Four of these uprights make the frame of a floor-standing control cabinet, so 480 are needed a year. Each is welded to a 3 mm steel floor and carries a 3 mm lid 584 mm above it, held by one M6 x 12 screw from the top. The 2 mm front and rear sheets lie flat against the uprights and are held by M6 x 12 screws 62 and 522 mm above the floor. Across the front of the two rear ones a mounting plate is welded, which weighs about 42 kg with its electrical units. One design should fit all four corners.

Solid square bar, 20 x 20 mm in S235, is sawn to 584 mm. Hollow tube would be lighter, but it has nothing in its end for the lid's screw; a solid bar can simply be tapped there. It also welds to floor and mounting plate without burning through.

The lid's hole is M6 on the axis, 12 mm deep. The screw reaches 9 mm into it after the 3 mm lid.

The two cross holes are 62 mm from either end and tapped right through. The same post then takes the front sheet from one side or the rear sheet from the other, and because the holes are symmetrical it can't be welded in upside down as far as they go. Only the lid's thread has to point up.

The 42 kg on two posts is about 210 N each, or 0.5 MPa on 400 mm². Bending counts for more: the units are up to 190 mm deep, so the centre of mass lies about 70 mm in front of the posts' axes. That is 210 x 70 = 14,700 N mm on each post. At the lower cross hole 14 mm of the width is left, with a section modulus of 14 x 20² / 6 = 933 mm³, so the stress is about 16 MPa even without help from the lid. S235 yields at 235 MPa.

The model, in build123d:

```python
"""Cabinet post."""

from dataclasses import dataclass, replace
from functools import cache
from build123d import *

FRONT = (0, -1, 0)
HANG = (Align.CENTER, Align.CENTER, Align.MAX)
CUT = Mode.SUBTRACT
PITCH = {4: 0.7, 5: 0.8, 6: 1, 8: 1.25, 10: 1.5, 20: 2.5, 2.9: 1.1, 4.8: 1.6}
PILOT = {2.9: 2.2, 4.8: 3.7}
THROUGH = 12  # how far a tapped hole runs on past the screw's tip, to break through


def about(middle, size):
    return middle - size / 2, middle + size / 2


def onward(start, size):
    return tuple(sorted((start, start + size)))


def facing(out, points):
    return [Location(Plane(point, z_dir=out)) for point in points]


class Span:
    """The room that a piece takes in the machine; the piece's origin is its middle."""

    def __init__(self, x, y, z):
        self.x, self.y, self.z = x, y, z
        self.size = tuple(b - a for a, b in (x, y, z))
        self.mid = Vector(*((a + b) / 2 for a, b in (x, y, z)))
        self.place = Pos(self.mid)

    def side(self, axis, offset=0):
        """The piece's first face across that axis, but its rear one across y, as a sketch plane that counts like the machine."""
        plane = {"x": Plane.YZ.offset(self.x[0]), "y": Plane.XZ.offset(-self.y[1]), "z": Plane.XY.offset(self.z[0])}[axis].offset(offset)
        return Plane(plane.origin - self.mid, plane.x_dir, plane.z_dir)

    def moved(self, **middle):
        return Pos(*(middle.get(axis, value) for axis, value in zip("xyz", self.mid)))


@dataclass
class Screws:
    """Like screws, each seat under its head with z outward; sunk is the room that the head needs above its seat."""
    kind: str
    d: float
    length: float
    seats: list
    sunk: float = 0
    nutted: bool = False

    def on(self, *places):
        return replace(self, seats=[place * seat for place in places for seat in self.seats])


BUTTON = "ISO7380"
RIB_T, RIB_PITCH, RIB_COUNT = 10, 960, 4
RIB = Span(about(-1700, RIB_T), (50, 2230), (110, 560))
RIB_XS = [RIB.mid.X + k * RIB_PITCH for k in range(RIB_COUNT)]
END_PLATE = Span(about(RIB_XS[-1] + RIB_PITCH, RIB_T), (0, RIB.y[1]), (RIB.z[0], 680))
FRONT_SPINE = Span((-2610, END_PLATE.x[0]), about(1715, 150), (330, 580))
REAR_SPINE = Span(FRONT_SPINE.x, about(2155, 150), FRONT_SPINE.z)
SPINE_END = Span(onward(FRONT_SPINE.x[0], -RIB_T), (880, REAR_SPINE.y[1]), (RIB.z[0], 590))
CABINET = Span((SPINE_END.x[0], RIB.x[0]), (0, 600), (183, 767))
CABINET_LID = Span(CABINET.x, CABINET.y, onward(CABINET.z[1], 3))
CORNER_POST = 20
POST_SPOTS = [(x, y) for y, xs in ((12, (-2604, -1775)), (588, (-2604, -1721))) for x in xs]
CABINET_POST = Span(about(POST_SPOTS[0][0], CORNER_POST), about(POST_SPOTS[0][1], CORNER_POST), CABINET.z)
LID_SCREWS = Screws(BUTTON, 6, 12, [Pos(x, y, CABINET_LID.z[1]) for x, y in POST_SPOTS])
DOOR_SCREWS = Screws(BUTTON, 6, 12, facing(FRONT, [(x, 0, z) for x, _ in POST_SPOTS[:2] for z in about(CABINET.mid.Z, 460)]))


def bore(place, seats, d, depth):
    """Holes from each seat inward; place is where the piece stands among the seats."""
    with Locations(*(place.inverse() * seat for seat in seats)):
        Cylinder(d / 2, depth, align=HANG, mode=CUT)


def tap(place, *sets, past=None):
    """Tapped or pilot holes for the screws, three pitches deeper than their tips."""
    for screws in sets:
        bore(place, screws.seats, PILOT.get(screws.d, screws.d), screws.length + (past or 3 * PITCH[screws.d]))


@cache
def make_cabinet_post():
    with BuildPart() as post:
        Box(*CABINET_POST.size)
        tap(CABINET_POST.place, LID_SCREWS)
        tap(CABINET_POST.place, DOOR_SCREWS, past=THROUGH)
    return post.part


result = make_cabinet_post()
```
